This part closes the top of a hexacopter's hull, which is split on a level plane. Datum: hull centre on the split, nose toward -y. 6,000 a year, used outdoors.

- Lower half: same outline, y -108 to 104, 146 mm wide, plus six arms, 25 mm wide at the neck.
- Motor axes: radius 243 mm, every 60° from +x, 9 N upward each. Separate pod covers begin 37 mm from each axis. Arms on +x run inward at 123°, 199° and 252°; the others mirror them.
- 2.2 mm tapping screws come from below, 41.5 and 128 mm (front arms 147) from each axis, and at (±52, -30) and (±31, 78).
- Motor electronics, 48 to 118 mm from each axis, need air; their lamps, at 61 to 96 mm, must show above.
- Electronics reach z = 34.3 near y = -17. A GPS aerial looks up through the part.
- The battery leaves rearward; its 16 mm wide latch hooks at y = 85, z = 26, with a thumb button behind.

The GPS aerial rules out metal or carbon overhead, and the curved shape at 6,000 a year points to a moulding. PC-ABS takes outdoor knocks; the wall is 1.8 mm.

Everything is drawn along z. The split is the parting face, and windows, cooling slots and the latch's notch are places where the mould's halves meet, so no slide is needed. Slots are about 3.3 mm wide. Each arm has an opening over its lamps for a clear lens.

Sixteen bosses hang from the roof to the split and take the screws, so no head shows on top. Cross ribs, 1.1 mm thick and 3 mm deep, stiffen the arms' crowns. Tongues 0.85 mm wide reach 1.3 mm below the split along both sides of each arm and keep the halves in line where rotor thrust bends them. A rib, 21 mm wide, comes down to z = 26 as the latch's catch.

The model, in build123d:

```python
"""Upper shell."""

import math
from bisect import bisect
from functools import cache
from itertools import accumulate
from build123d import *

DRAFT, BOSS_DRAFT = 1, 0.7
SMALL_PILOT = 1.8
SMALL_BOSS = 4.6
MOTOR_CIRCLE = 243
WALL = 1.8
BELLY = -35.5
BLEND = 6  # between arms and hull
MOUTH = 104
NECK = 37  # from the motor's axis to the pod cover's seam
ARMS = {"front": (-60, 123), "side": (0, 199), "rear": (60, 252)}
ALL_ARMS = [(kind, hand) for kind in ARMS for hand in (1, -1)]
TIP_ROWS = [(0, 24.5, 10.5, 8), (10, 22.5, 9.6, 7.9), (19, 17.5, 8.4, 7.4), (28, 13.7, 8, 6.7), (38, 12.5, 8.3, 6.6), (72, 14.3, 11.3, 11.5),
            (90, 15.4, 12.6, 14.1), (103, 16.2, 13.4, 15.9)]
ROOT_ROWS = {"front": [(123, 20, 13.9, 20), (145, 25, 14.2, 25), (165, 25, 13.6, 27), (190, 19, 11, 25)],
             "side": [(130, 18, 14.6, 19.3), (165, 19.5, 16.2, 22), (200, 20.5, 17, 24), (245, 14, 12, 20)],
             "rear": [(130, 18, 14.6, 19.3), (165, 21, 15.4, 23), (200, 22, 15.4, 26), (250, 16, 11, 22)]}
FULLNESS = {1: 2.1, -1: 3}  # of the arms' upper and lower sections: 2 is an ellipse
HULL_STATIONS = (0.016, 0.14, 0.3, 0.46, 0.66, 0.84, 0.965)
DOME_ROWS = [(0, -108, 138, 19, 46, 66, 73, 53, 38, 22), (7, -105, 137, 17, 40, 58, 65, 48, 36, 21), (15, -97, 133, 16, 33, 46, 50, 41, 33, 20),
             (24, -85, 120, 15, 26, 35, 38, 34, 27, 16), (32, -68, 97, 13, 24, 29, 31, 28, 23, 13), (38, -49, 70, 10, 19, 23, 24, 22, 18, 9),
             (42, -26, 41, 5.5, 11, 13, 14, 13, 11, 5.5), (43.5, -4, 15, 1.4, 3, 3.6, 3.8, 3.6, 3, 1.6)]
TUB_ROWS = [(0, *DOME_ROWS[0][1:]), (-12, -106, 136, 19, 43, 61, 67, 51, 37, 21.5), (-24, -103, 131, 19, 38, 52, 57, 46, 36, 21),
            (-31, -99, 124, 19, 35, 45, 49, 42, 35, 21), (-34.5, -95, 114, 18, 31, 40, 43, 38, 32, 21), (BELLY, -90, 101, 16, 27, 35, 38, 34, 28, 18)]
WINDOWS = {"long": (1, 47, 115, 12, 15), "short": (1, 47, 100, 12, 15), "under": (-1, 72, 101, 12, 13)}
TOP_WINDOW = {"front": "short", "side": "long", "rear": "long"}
VENTS = {"front": (113, 10, 3, 1, 17, 103), "side": (145, 9, 4, -1, 14, 66), "rear": (147, 10.5, 3, 0, 22, 42)}
VENT_WIDTH = 3.2
BAND_FROM, BAND_TO, BAND_RISE = NECK + 0.4, NECK + 3.4, 0.4  # a raised band round each neck
PANEL, PANEL_RISE = [(112, 26), (119, 11.5), (160, 16), (190, 12), (214, 3), (227, 8), (227, 26)], 0.6
LIP_FROM, LIP_TO = 40, {"front": 122, "side": 168, "rear": 148}
LIP_INSET, LIP_WIDTH, LIP_HEIGHT = 0.9, 0.85, 1.3
NECK_SCREW, ROOT_SCREW = 41.5, {"front": 147, "side": 128, "rear": 128}
HULL_SCREWS = [(hand * x, y) for x, y in ((52, -30), (31, 78)) for hand in (1, -1)]
ARM_RIBS = {"front": (108,), "side": (121, 138, 180), "rear": (121, 136, 181)}
RIB = 1.1
LATCH_NOTCH, LATCH_WIDTH = 89, 17  # the width is the latch's 16 and 0.5 at each side
CATCH_Y, CATCH_Z = 85, 26


def even(rows, count, span):
    """Rows at even steps, on curves that pass through the given ones and never overshoot; the first span columns measure the steps."""
    steps = [math.hypot(b[0] - a[0], max(abs(v - u) for u, v in zip(a[1:span], b[1:span]))) for a, b in zip(rows, rows[1:])]
    rates = [[(v - u) / h for u, v in zip(a, b)] for a, b, h in zip(rows, rows[1:], steps)]
    slopes = [rates[0], *([2 * p * q / (p + q) if p * q > 0 else 0 for p, q in zip(a, b)] for a, b in zip(rates, rates[1:])), rates[-1]]
    out = []
    for i in range(count):
        s, k = i * sum(steps) / (count - 1), 0
        while k < len(steps) - 1 and s > steps[k]:
            s, k = s - steps[k], k + 1
        t, h = s / steps[k], steps[k]
        out.append([(1 + 2 * t) * (1 - t) ** 2 * a + t * (1 - t) ** 2 * h * p + t * t * (3 - 2 * t) * b + t * t * (t - 1) * h * q
                    for a, b, p, q in zip(rows[k], rows[k + 1], slopes[k], slopes[k + 1])])
    return out


def arch(x, half, high, power, lean):
    """Half a superellipse across X, leaning in from the seam for draft, and carried one step past the seam."""
    turns = [k * math.pi / 400 for k in range(401)]
    rise = [abs(math.sin(t)) ** (2 / power) if 0 < k < 400 else 0 for k, t in enumerate(turns)]
    fine = [Vector(x, (half - lean * r) * math.copysign(abs(math.cos(t)) ** (2 / power), math.cos(t)), high * r) for t, r in zip(turns, rise)]
    run = [0, *accumulate((b - a).length for a, b in zip(fine, fine[1:]))]
    spots = [(bisect(run, s := run[-1] * k / 16) - 1, s) for k in range(1, 16)]
    points = [fine[0], *(fine[i] + (fine[i + 1] - fine[i]) * ((s - run[i]) / (run[i + 1] - run[i])) for i, s in spots), fine[-1]]
    up, down = (Vector(0, -lean, way * high).normalized() * (run[-1] / 16) for way in (1, -1))
    points = [points[0] - up, *points, points[-1] + down]
    curve = Edge.make_spline(points, [up, down], parameters=list(range(19)), scale=False)
    return Wire([curve, Edge.make_line(points[-1], points[0])])


@cache
def arm_rows(kind, side, wall):
    """The rows of an arm's upper (1) or lower (-1) half, with the round end of the pod; with a wall, those of the room inside."""
    power, column = FULLNESS[side], 2 if side > 0 else 3
    rows = [(r[0], r[1], r[column]) for r in TIP_ROWS + ROOT_ROWS[kind]]
    near = [(rows[max(k - 1, 0)], rows[min(k + 1, len(rows) - 1)]) for k in range(len(rows))]
    rows = [(r[0], r[1] - wall * math.hypot(1, (b[1] - a[1]) / (b[0] - a[0]) * bool(r[0])), r[2] - wall) for r, (a, b) in zip(rows, near)]
    _, radius, high = rows[0]
    ends = [math.sqrt(1 - f * f) for f in (0.12, 0.2, 0.3, 0.4, 0.5, 0.6, 0.7, 0.8, 0.87, 0.93, 0.98)]
    return even([(-radius * e, radius * math.sqrt(1 - e * e), high * (1 - e ** power) ** (1 / power)) for e in ends] + rows, 44, 3)


def arm_at(kind, place, side, wall=0):
    """Half width and height of an arm at a place along it."""
    rows = arm_rows(kind, side, wall)
    a, b = rows[(k := bisect([r[0] for r in rows], place)) - 1], rows[k]
    return [u + (v - u) * (place - a[0]) / (b[0] - a[0]) for u, v in zip(a[1:], b[1:])]


@cache
def arm_body(kind, side, wall=0):
    return Solid.make_loft([arch(x, half, side * high, FULLNESS[side], 0.06 * high) for x, half, high in arm_rows(kind, side, wall)])


def arm_place(kind, hand):
    """An arm's frame on the seam: the origin on its motor's axis, X toward its root."""
    bearing, heading = ARMS[kind]
    x, y = MOTOR_CIRCLE * math.cos(math.radians(bearing)), MOTOR_CIRCLE * math.sin(math.radians(bearing))
    return Pos(hand * x, y) * Rot(0, 0, heading if hand > 0 else 180 - heading)


def waterline(z, nose, tail, *widths):
    """Forty points round the hull, from the tail."""
    points = [(0, nose, z), *((w, nose + f * (tail - nose), z) for w, f in zip(widths, HULL_STATIONS)), (0, tail, z)]
    steps = (0, 4.2, 10.4, 17.2, 23.6, 31, 37.6, 43.6, 48.2)
    curve = Edge.make_spline(points, [(widths[0] / 4.1, 0, 0), (-widths[-1] / 4.2, 0, 0)], parameters=list(steps), scale=False)
    spline = curve.geom_adaptor()
    half = [Vector(spline.Value(steps[-1] * k / 20)) for k in range(21)]
    return [Vector(-p.X, p.Y, z) for p in half[:0:-1]] + half[:-1]


def ring_loft(rings):
    sections = []
    for ring in rings:
        across = (ring[1] - ring[-1]) / 2
        sections.append(Wire([Edge.make_spline([*ring, ring[0]], [across, across], parameters=list(range(41)), scale=False)]))
    return Solid.make_loft(sections)


@cache
def hull_grid(side, wall):
    """The waterlines of the dome (1) or the tub (-1), from just past the seam; with a wall, those of the room inside."""
    rows = even(DOME_ROWS if side > 0 else TUB_ROWS, 18 if side > 0 else 14, 3)
    grid = [waterline(*r) for r in [[2 * a - b for a, b in zip(*rows[:2])], *rows]]
    if not wall:
        return grid
    inside = []
    for i, ring in enumerate(grid):
        below, above = grid[max(i - 1, 0)], grid[min(i + 1, len(grid) - 1)]
        normals = [(ring[(k + 1) % 40] - ring[k - 1]).cross(above[k] - below[k]).normalized() * side for k in range(40)]
        if i == 0:
            normals = [Vector(n.X, n.Y) / (1 - n.Z ** 2) for n in normals]
        inside.append([p - (n if i < len(grid) - 1 else Vector(0, 0, side)) * wall for p, n in zip(ring, normals)])
    return inside


@cache
def hull_body(side, wall=0):
    return ring_loft(hull_grid(side, wall))


def slab(x=(-500, 500), y=(-500, 500), z=(-500, 500)):
    """A box between limits."""
    return Solid.make_box(x[1] - x[0], y[1] - y[0], z[1] - z[0], Plane((x[0], y[0], z[0])))


def beyond(place, lean):
    """All that lies on the -X side of a face at that place, which leans toward +X as it leaves the seam."""
    rise = 60 * math.tan(math.radians(lean))
    outline = [(place, 0), (place + rise, 60), (place - 70, 60), (place - 70, -60), (place + rise, -60)]
    return Solid.extrude(Face(Wire.make_polygon([(x, -60, z) for x, z in outline])), (0, 120, 0))


def behind_mouth():
    return Rot(0, 0, -90) * beyond(-MOUTH, 0.6)


@cache
def skin(side, wall=0):
    """Hull and six arms, blended into one solid, on one side of the seam; with a wall, the room inside. The upper arms end at the pod covers."""
    arms = {kind: arm_body(kind, side, wall).cut(beyond(NECK + 0.1, DRAFT)) if side > 0 else arm_body(kind, side, wall) for kind in ARMS}
    past = lambda z: slab(z=(-99, -z) if side > 0 else (z, 99))
    whole = hull_body(side, wall).fuse(*(arm_place(kind, hand) * arms[kind] for kind, hand in ALL_ARMS)).cut(past(0.4)).solid()
    curved = [face.edges() for face in whole.faces().filter_by(GeomType.BSPLINE)]
    creases = [e for e in whole.edges() if e.length > 5 and sum(e in edges for edges in curved) == 2]
    return whole.fillet(BLEND + wall, creases).cut(past(0)).cut(behind_mouth()).solid()


def reliefs(side):
    """What stands proud of the skin: the bands round the necks and, on top, the rear arms' panels."""
    other_half = slab(z=sorted((0, -side * 40)))
    ends = beyond(BAND_FROM, DRAFT), Rot(0, 0, 180) * beyond(-BAND_TO, DRAFT), slab(x=(BAND_TO + 30, 300))
    bands = {kind: arm_body(kind, side, -BAND_RISE).cut(other_half, *ends).solid() for kind in ARMS}
    proud = [arm_place(kind, hand) * bands[kind] for kind, hand in ALL_ARMS]
    if side > 0:
        plan = extrude(outline(level(-0.5), PANEL, 4), 20, taper=3, mode=Mode.PRIVATE)
        panel = arm_place("rear", 1) * arm_body("rear", side, -PANEL_RISE).intersect(plan).solid().cut(other_half).solid()
        proud += [panel, panel.mirror(Plane.YZ)]
    return proud


@cache
def outside(side):
    return skin(side).fuse(*reliefs(side)).solid()


def hollowed(outer, room):
    """The wall between a body and its room, both of which end on the same flat faces."""
    faces, inner = [], list(room.faces())
    for face in outer.faces():
        if face.geom_type == GeomType.PLANE:
            plane = Plane(face)
            open_ends = [f for f in inner if f.geom_type == GeomType.PLANE and f.normal_at().dot(plane.z_dir) > 0.99999
                         and abs(plane.to_local_coords(f.center()).Z) < 1e-4]
            inner = [f for f in inner if f not in open_ends]
            faces += face.cut(*open_ends).faces() if open_ends else [face]
        else:
            faces.append(face)
    return Solid(Shell(faces + inner))


X = Vector(1, 0, 0)
Z = Vector(0, 0, 1)


def post(start, way, d, length, draft=0.0):
    """A boss or a hole of diameter d at its start, which widens by the draft."""
    plane = Plane(start, z_dir=way)
    if not draft:
        return Solid.make_cylinder(d / 2, length, plane)
    return Solid.make_cone(d / 2, d / 2 + length * math.tan(math.radians(draft)), length, plane)


def pilot(start, way, d, length):
    """A cored hole for a screw, which narrows as it goes in."""
    return post(start, way, d + 0.05, length, -BOSS_DRAFT)


def outline(plane, points, radius=0):
    with BuildSketch(plane) as sketch:
        with BuildLine():
            Polyline(*points, close=True)
        make_face()
        if radius:
            fillet(sketch.vertices(), radius)
    return sketch.sketch


def block(plane, width, height, length, draft=0.0, radius=0, at=(0, 0)):
    """A rectangle on a plane, drawn out along the plane's normal and narrowing by the draft."""
    shrink = length * math.tan(math.radians(draft))
    wedge = Solid.make_wedge(width, length, height, shrink, shrink, width - shrink, height - shrink)
    if radius:
        wedge = wedge.fillet(radius, [e for e in wedge.edges() if abs((e @ 1 - e @ 0).Y) > length / 2])
    return plane.location * Pos(at[0] - width / 2, at[1] + height / 2) * Rot(90, 0, 0) * wedge


def level(z, way=1):
    """The level plane at a height, looking up or down, with X along x."""
    return Plane((0, 0, z), x_dir=X, z_dir=Z * way)


def on_arm(kind, hand, s, across=0, z=0):
    """A point of an arm; across counts alike on both hands."""
    return (arm_place(kind, hand) * Pos(s, across * hand, z)).position


SHELL_SCREWS = [on_arm(kind, hand, s) for kind, hand in ALL_ARMS for s in (NECK_SCREW, ROOT_SCREW[kind])] + [Vector(p) for p in HULL_SCREWS]


def window_opening(name, grow=0.0, draft=0.0):
    """A window's outline, drawn through the wall from the seam outward."""
    side, start, end, narrow, wide = WINDOWS[name]
    a, b, ra, rb = start + narrow / 2, end - wide / 2, narrow / 2 + grow, wide / 2 + grow
    sin = (rb - ra) / (b - a)
    cos = math.sqrt(1 - sin * sin)
    with BuildPart() as part:
        with BuildSketch(level(side * 2, side)):
            with BuildLine():
                outer = ThreePointArc((a - ra * sin, ra * cos), (a - ra, 0), (a - ra * sin, -ra * cos))
                inner = ThreePointArc((b - rb * sin, -rb * cos), (b + rb, 0), (b - rb * sin, rb * cos))
                Line(outer @ 1, inner @ 0)
                Line(inner @ 1, outer @ 0)
            make_face()
        extrude(amount=18, taper=draft)
    return part.part.solid()


def vent_slots(kind, hand):
    first, pitch, count, offset, length, slant = VENTS[kind]
    with BuildPart() as part:
        with BuildSketch(level(20, -1)):
            with Locations(*[(first + k * pitch, -offset * hand) for k in range(count)]):
                SlotOverall(length, VENT_WIDTH + 0.3, rotation=-slant * hand)
        extrude(amount=15, taper=DRAFT)
    return [arm_place(kind, hand) * s for s in part.solids()]


@cache
def arm_lips(kind, play):
    """The tongues along both sides of an upper arm; with play, their rebates in the lower arm."""
    places = [LIP_FROM - play + (LIP_TO[kind] - LIP_FROM + 2 * play) * k / 14 for k in range(15)]
    insets = (LIP_INSET - play, LIP_INSET + LIP_WIDTH + 10 * play)
    with BuildPart() as part:
        with BuildSketch(level(10 * play)):
            for way in (1, -1):
                with BuildLine():
                    outer, inner = (Spline(*[(s, way * (arm_at(kind, s, 1)[0] - inset)) for s in places]) for inset in insets)
                    Line(outer @ 0, inner @ 0)
                    Line(outer @ 1, inner @ 1)
                make_face()
        extrude(amount=LIP_HEIGHT + 12 * play, dir=-Z)
    return part.solids()


def all_lips(play):
    return [arm_place(kind, hand) * lip for kind, hand in ALL_ARMS for lip in arm_lips(kind, play)]


def cross_ribs(side):
    """Ribs across the arms, three millimetres high under the crown."""
    ribs = []
    for kind, hand in ALL_ARMS:
        for s in ARM_RIBS[kind]:
            top = arm_at(kind, s, side, WALL)[1] - 3
            ribs.append(arm_place(kind, hand) * block(level(side * (top + 6), -side), RIB + 0.15, 34, 6, BOSS_DRAFT, at=(s, 0)))
    return ribs


@cache
def upper_room():
    with BuildPart() as part:
        add(skin(1, WALL))
        add([post(p - Z, Z, SMALL_BOSS, 34, BOSS_DRAFT) for p in SHELL_SCREWS], mode=Mode.SUBTRACT)
        add(cross_ribs(1), mode=Mode.SUBTRACT)
        add(block(level(CATCH_Z + 14, -1), LATCH_WIDTH + 4, 1.9, 14, BOSS_DRAFT, at=(0, -CATCH_Y - 0.8)), mode=Mode.SUBTRACT)  # the battery's catch
    return part.part.solid()


def upper_pilots():
    depths = [6.4, 12] * len(ALL_ARMS) + [8, 8, 15, 15]
    return [pilot(p - Z, Z, SMALL_PILOT, depth + 1) for p, depth in zip(SHELL_SCREWS, depths)]


@cache
def upper_openings():
    """Windows, cooling slots and the notch for the battery's latch."""
    windows = [arm_place(kind, hand) * window_opening(TOP_WINDOW[kind], 0.3, DRAFT) for kind, hand in ALL_ARMS]
    notch = block(level(40, -1), LATCH_WIDTH + 0.4, 24, 18, DRAFT, 2.5, at=(0, -LATCH_NOTCH - 11.8))
    return windows, [slot for arm in ALL_ARMS for slot in vent_slots(*arm)] + [notch]


windows, slots = upper_openings()
with BuildPart() as part:
    add(hollowed(outside(1), upper_room()))
    add(windows + slots + upper_pilots(), mode=Mode.SUBTRACT)
    add(all_lips(0))

result = part.part
```
